A survey drone's right front wing panel needs its upper outside surface, 60 a year, to hold a flat-bottomed, 13% thick section of 284 mm chord against about 1 kPa of suction in a gust. From the root's leading edge, x outward and y aft, it meets the root fairing at x = 0, the tip cap at x = 1093, and the lower skin on the chord plane; it is bonded to ribs, to a web at y = 55 and one at y = 210 from x = 303 to 953, to a backing strip inside the leading edge, and to spanwise stringers at y = 103, 140 and 179, plus a short one inboard at y = 222. An elevator hinged at y = 227 fills the wing from x = 303 to 953 and swings ±20°, its round nose passing under this surface; air is −20 to +30 °C, with sun.

The surface is a long, shallow, open shape, so I vacuum-form it in polycarbonate over one plug and rout the edges. At 60 a year that avoids hand lay-up.

The wall is 0.8 mm. Ahead of the elevator the widest free strip is 48 mm and bulges about 0.1 mm at 1 kPa. Outboard of it the rear 105 mm has no stringer and is to be tested.

The skin runs from x = 0.3 to 1092.8, which leaves narrow seams at the root fairing and the tip cap. It ends 0.08 mm above the chord plane, half of the glue seam to the lower skin.

The elevator's notch is 650 mm long and starts 3 mm ahead of the hinge, so that the skin's edge reaches over the elevator's nose. Its inner corners have a 1.6 mm radius for the router. Light grey paint keeps the sun's heat down.

The model, in build123d:

```python
"""Right front upper skin. Outward from the root is -x here: the left skin is built first, then mirrored."""

import math
from collections import namedtuple
from functools import cache
from build123d import *

SEAM = 0.16
WING_WALL = 0.8
FOIL = [(0, 3.5, 3.5), (0.3, 4.4, 2.7), (1.25, 5.45, 1.93), (2.5, 6.5, 1.47), (5, 7.9, 0.93), (10, 9.6, 0.36), (15, 10.68, 0.09), (20, 11.36, 0),
        (30, 11.7, 0), (40, 11.4, 0), (50, 10.52, 0), (60, 9.15, 0), (70, 7.3, 0), (76, 5.95, 0)]
FOIL_THICKENING = 1.1
SOLE_FROM = 20  # the bottom is flat from this station aft
UPPER, LOWER = 1, -1
Wing = namedtuple("Wing", "place length root_chord tip_chord sweep spar_d spar_bore spar_y spar_z spar_drop spar_end surface rib phase_plug plug pin strut_y plate motor foot "
                          "cable_way nose_web nose_hole stringers")
Stringer = namedtuple("Stringer", "side station start length")  # per cent of the chord; from the root


def stringers(side, stations, *runs):
    return tuple(Stringer(side, station, *run) for station in stations for run in runs)


FRONT_STRINGERS = (stringers(UPPER, (36, 49, 63), (8, 1075)) + stringers(LOWER, (36,), (8.5, 515), (582.5, 500)) + stringers(LOWER, (49, 63), (8.5, 515), (707, 375))
                   + stringers(UPPER, (78,), (8, 295)) + stringers(LOWER, (78,), (8, 295)))
FRONT_SETTING = 7
FRONT = Wing(place=Pos(147, 318, 304) * Rot(-FRONT_SETTING, 0, 0), length=1101, root_chord=284, tip_chord=284, sweep=0,
             spar_d=24.8, spar_bore=22, spar_y=92, spar_z=10.8, spar_drop=0, spar_end=1050,
             surface=(303, 953), rib=150, phase_plug=(124, 11), plug=(156, 10.5), pin=(199, 8), strut_y=120, plate=(60, 192), motor=(274, 195), foot=56,
             cable_way=(144, 174, -0.5, 21), nose_web=19, nose_hole=10, stringers=FRONT_STRINGERS)
TIP_CAP = 8
HINGE_SHARE = 0.8
HINGE_Z = 1
ROTOR_X = 700
CUT_OUT_Y = {UPPER: -3, LOWER: -6.5}  # the skins end this far ahead of the hinge
BAY_AT = (39, -58)
BAY_HATCH = 64
STRUT_TUBE_D = 16
STRUT_SCREW_X = 21
SLEEVE_WAY = 9


def facing(origin, z_dir):
    """A place whose z points along z_dir, with its x as near to +x as that allows."""
    z = Vector(z_dir).normalized()
    x = Vector(1, 0, 0) if abs(z.X) < 0.9 else Vector(0, 1, 0)
    return Location(Plane(Vector(origin), x_dir=x - z * x.dot(z), z_dir=z))


def corners(x, y):
    return [(-x, -y), (x, -y), (x, y), (-x, y)]


def rounded(points):
    """A closed wire through (x, y) or (x, y, corner radius)."""
    spots, runs = [Vector(*p[:2]) for p in points], []
    for k, p in enumerate(spots):
        r = points[k][2] if len(points[k]) > 2 else 0
        a, b = (spots[k - 1] - p).normalized(), (spots[(k + 1) % len(spots)] - p).normalized()
        half = math.radians(a.get_angle(b)) / 2
        runs.append([p + a * (r / math.tan(half)), p + (a + b).normalized() * (r / math.sin(half) - r), p + b * (r / math.tan(half))] if r else [p])
    edges = []
    for run, after in zip(runs, runs[1:] + runs[:1]):
        edges += [Edge.make_three_point_arc(*run)] if len(run) > 1 else []
        edges.append(Edge.make_line(run[-1], after[0]))
    return Wire(edges)


def rod(d, place, start, end):
    return Solid.make_cylinder(d / 2, end - start, Plane(place).offset(start))


@cache
def foil(side):
    """One side of the aerofoil of chord 1: (station, y, z, the normal's y and z), from the nose to the trailing edge."""
    rows = [r for r in FOIL if side == UPPER or r[0] <= SOLE_FROM]
    spots = [Vector(r[0], (r[1 if side == UPPER else 2] - FOIL[0][1] * (1 - r[0] / 100)) * FOIL_THICKENING) / 100 for r in rows] + [Vector(1, 0)]
    stations = [r[0] for r in rows]
    curve = Edge.make_spline(spots[:-1], parameters=[math.sqrt(s) for s in stations])
    along = [Vector(0, side), *(curve.tangent_at(p) for p in spots[1:-2]), *[(spots[-1] - spots[-2]).normalized()] * 2]
    return [(s, p.X, p.Y, -side * t.Y, side * t.X) for s, p, t in zip(stations + [100], spots, along)]


def chord_at(wing, x):
    return wing.root_chord + (wing.tip_chord - wing.root_chord) * x / wing.length


def foil_point(wing, x, row, out=0.0):
    """A point of the skin's inside at x, or out beyond it."""
    station, y, z, ny, nz = row
    return Vector(x, wing.sweep * x / wing.length + WING_WALL + y * (chord_at(wing, x) - WING_WALL) + ny * out * (station < 100), z * chord_at(wing, x) + nz * out)


def foil_edges(spots, side):
    """The curved part and the straight run to the trailing edge."""
    stations = [math.sqrt(r[0]) for r in foil(side)[:-1]][1 - len(spots):]
    return [Edge.make_spline(spots[:-1], parameters=stations), Edge.make_line(*spots[-2:])]


def half_wing_body(wing, side, start, end, out, skirt=2, land=0):
    """The upper or lower half, with a skirt past the chord plane and a land behind the trailing edge."""
    wires = []
    for x in (start, end):
        spots = [foil_point(wing, x, row, out) for row in foil(side)]
        tail = spots[-1] + Vector(0, land, 0)
        rim = [spots[-1], *[tail] * bool(land), Vector(x, tail.Y, -side * skirt), Vector(x, spots[0].Y, -side * skirt), spots[0]]
        wires.append(Wire([*foil_edges(spots, side), *(Edge.make_line(a, b) for a, b in zip(rim, rim[1:]))]))
    return Solid.make_loft(wires, ruled=True)


def skin_z(wing, side, x, y, out=0.0):
    """The height of the skin at x, y."""
    spots = [foil_point(wing, x, row, out) for row in foil(side)]
    a, b = next((pair for pair in zip(spots, spots[1:]) if y <= pair[1].Y), spots[-2:])
    return a.Z + (b.Z - a.Z) * (y - a.Y) / (b.Y - a.Y)


@cache
def hinge(wing):
    """The hinge line at the control surface's middle: x outward along it, y aft."""
    a, b = (Vector(x, wing.sweep * x / wing.length + HINGE_SHARE * chord_at(wing, x), HINGE_Z) for x in wing.surface)
    return Location(Plane((a + b) / 2, x_dir=b - a, z_dir=(0, 0, 1)))


def surface_half(wing):
    return (wing.surface[1] - wing.surface[0]) / 2


@cache
def sole(wing):
    """The flat underside where the strut meets it: z into the wing."""
    x = ROTOR_X - wing.place.position.X
    a, b, c = (Vector(u, v, skin_z(wing, LOWER, u, v, WING_WALL)) for u, v in ((x, wing.strut_y), (x + 20, wing.strut_y), (x, wing.strut_y + 20)))
    return facing(a, (b - a).cross(c - a))


def cut_out(wing, side):
    """The room for the control surface in one skin, in the panel's frame."""
    half, front = surface_half(wing), CUT_OUT_Y[side]
    return Pos(0, 0, -HINGE_Z) * hinge(wing) * Face(rounded([(-half, front, 1.6), (half, front, 1.6), (half, 150), (-half, 150)]))


def servo_opening(wing):
    """The hole for the servo's hatch in the lower skin, in the panel's frame."""
    half = BAY_HATCH / 2 + 0.4
    return Pos(0, 0, -HINGE_Z) * hinge(wing) * Pos(*BAY_AT) * Face(rounded([(*p, 5.4) for p in corners(half, half)]))


def strut_screws(wing):
    return [sole(wing) * Pos(x, y - wing.strut_y, 0) for x in (-STRUT_SCREW_X, STRUT_SCREW_X) for y in (wing.plate[0] + 8, wing.plate[1] - 8)]


def strut_slot(wing):
    with BuildSketch() as slot:
        with Locations(tuple(sole(wing).position)[:2]):
            SlotOverall(2.4 * STRUT_TUBE_D, STRUT_TUBE_D + 3, rotation=90)
    return slot.sketch


def wing_skin(wing, side):
    end = wing.length - TIP_CAP - 0.2
    with BuildPart() as skin:
        add(half_wing_body(wing, side, 0.3, end, WING_WALL))
        add(half_wing_body(wing, side, -1, end + 1, 0, 3, 5), mode=Mode.SUBTRACT)
        split(bisect_by=Plane.XY.offset(side * SEAM / 2), keep=Keep.TOP if side == UPPER else Keep.BOTTOM)
        extrude(cut_out(wing, side), amount=60, both=True, mode=Mode.SUBTRACT)
        if side == LOWER:
            extrude(strut_slot(wing), amount=-30, mode=Mode.SUBTRACT)
            extrude(servo_opening(wing), amount=30, both=True, mode=Mode.SUBTRACT)
            add([rod(SLEEVE_WAY, place * Rot(0, 0, 45), -3, 3) for place in strut_screws(wing)], mode=Mode.SUBTRACT)
    return skin.part


def make_left_front_upper_skin():
    return wing_skin(FRONT, UPPER)


part = make_left_front_upper_skin()

with BuildPart() as other:
    add(part)
    mirror(about=Plane.YZ, mode=Mode.REPLACE)

result = other.part
```
